A robot lifts packs of bottles from above by vacuum, and this is the piece that touches them. The pack's top is shrink film over bottle caps, bumpy by about 10 mm, and about 300 by 200 mm in size.

It goes under a flat aluminium plate, 220 by 90 mm. The plate has sixteen 1 mm air holes, in two rows of eight: 26 mm apart along the plate and 39 mm across, centred on it. Behind them is one vacuum chamber, at up to 85 kPa below the air outside. Some holes will always find no seal, and they must not spoil the others.

A pack weighs 6 kg and is lifted at up to 5 m/s². The piece wears, and the bottler's own people change it without tools. 1,000 a year, and spares.

The pad has to follow 10 mm bumps and still seal, so it is 25 mm of soft closed-cell foam: thick enough to bed down round a cap, and tight to air through its walls.

Each air hole gets a cell of its own, a slot of 18 by 26 mm. A cell that finds no seal then leaks only through its own 1 mm hole. Between cells the walls are 8 mm along the plate and 13 across; at the edges they are 10 and 12.5. Whether they stand up under full vacuum has to be tested.

The cells' area is 16 × 398 = 6,370 mm². At 85 kPa that holds 540 N, and a pack asks 6 × (9.8 + 5) = 89 N. With half the cells open, 28 kPa in the others is still enough.

Outline and cells are laser cut from sheet in one go, without a die. An adhesive film holds the pad, and a worn one is peeled off by hand.

The part in CadQuery (millimetres):

```python
"""Suction pad. Closed-cell foam on an adhesive film; it beds down round the bottles' caps, and is peeled off when worn."""

import cadquery as cq

PAD = (220, 90)
PAD_THICK = 25
PAD_CORNER = 3
CELL = (18, 26)
CELL_PITCH = (26, 39)
CELLS = (8, 2)

result = (
    cq.Workplane("XY")
    .box(*PAD, PAD_THICK, centered=(True, True, False))
    .edges("|Z")
    .fillet(PAD_CORNER)
    .cut(
        cq.Workplane("XY")
        .rarray(*CELL_PITCH, *CELLS)
        .slot2D(CELL[1], CELL[0], 90)
        .extrude(PAD_THICK)
    )
)
```
